We need a static seal between a gripper's top cover and its aluminium housing. It keeps coolant out and up to 0.5 bar of sealing air in.

Take the middle of the housing's opening as datum. The opening is a cross made of two rounded rectangles: 57 x 20 with R5.5 corners, and 10.1 x 45.8 with R4.2 corners. The cover has a groove that follows this outline, from 0.4 to 5.0 outside it, and 1.1 deep. At the cross's four inside corners, the groove's inner wall is rounded to R2. When the screws are tight, cover and housing stand 0.1 apart all along the groove, metal on metal elsewhere.

The seal goes on with the cover upside down or overhead, and is replaced when the gripper is opened for greasing. Oils, greases and water-based coolant reach it, at 5 to 40 °C. We use 800 a year.

The closed height is 1.1 + 0.1 = 1.2 mm. Sheet 1.5 thick is squeezed by 0.3, or 20 per cent, which is enough for half a bar between flat faces.

Rubber hardly compresses, so it needs room to spread. A strip 3 wide has a section of 4.5 mm² in a space of 4.6 × 1.2 = 5.5 mm². It fills about four fifths and can't hold the cover off its seats. The strip lies in the middle of the groove, with 0.8 free on each side. Its four square inner corners still clear the groove's R2 by 0.3.

No stock ring follows a cross-shaped path with inside corners. A flat gasket does, and one stroke of a steel-rule die cuts both outlines from sheet, with no mould to pay for. Nitrile suits oil, grease and coolant. A dab of grease will hold it in the groove during fitting.

CAD program (build123d, mm):

```python
"""Top gasket."""

from build123d import *

WINDOW = (57, 20)
WINDOW_R = 5.5
WING_SLOT_L, WING_SLOT_R = 45.8, 4.2  # the opening's second rectangle, which crosses the first
GASKET_T, GASKET_W = 1.5, 3
GASKET_LIP = 0.4
GASKET_GROOVE_W = 4.6
GASKET_INSIDE = GASKET_LIP + (GASKET_GROOVE_W - GASKET_W) / 2
WING_W = 10
WING_PLAY = 0.05  # a side; makes the second rectangle 10.1 wide


def well_outline(grow=0):
    with BuildSketch() as outline:
        RectangleRounded(WINDOW[0] + 2 * grow, WINDOW[1] + 2 * grow, WINDOW_R + grow)
    return outline.sketch


def wing_slot_outline(grow=0):
    with BuildSketch() as outline:
        RectangleRounded(WING_W + 2 * (WING_PLAY + grow), WING_SLOT_L + 2 * grow, WING_SLOT_R + grow)
    return outline.sketch


def window_outline(grow=0):
    with BuildSketch() as outline:
        add(well_outline(grow))
        add(wing_slot_outline(grow))
    return outline.sketch


with BuildPart() as gasket:
    with BuildSketch():
        add(window_outline(GASKET_INSIDE + GASKET_W))
        add(window_outline(GASKET_INSIDE), mode=Mode.SUBTRACT)
    extrude(amount=GASKET_T)

result = gasket.part
```
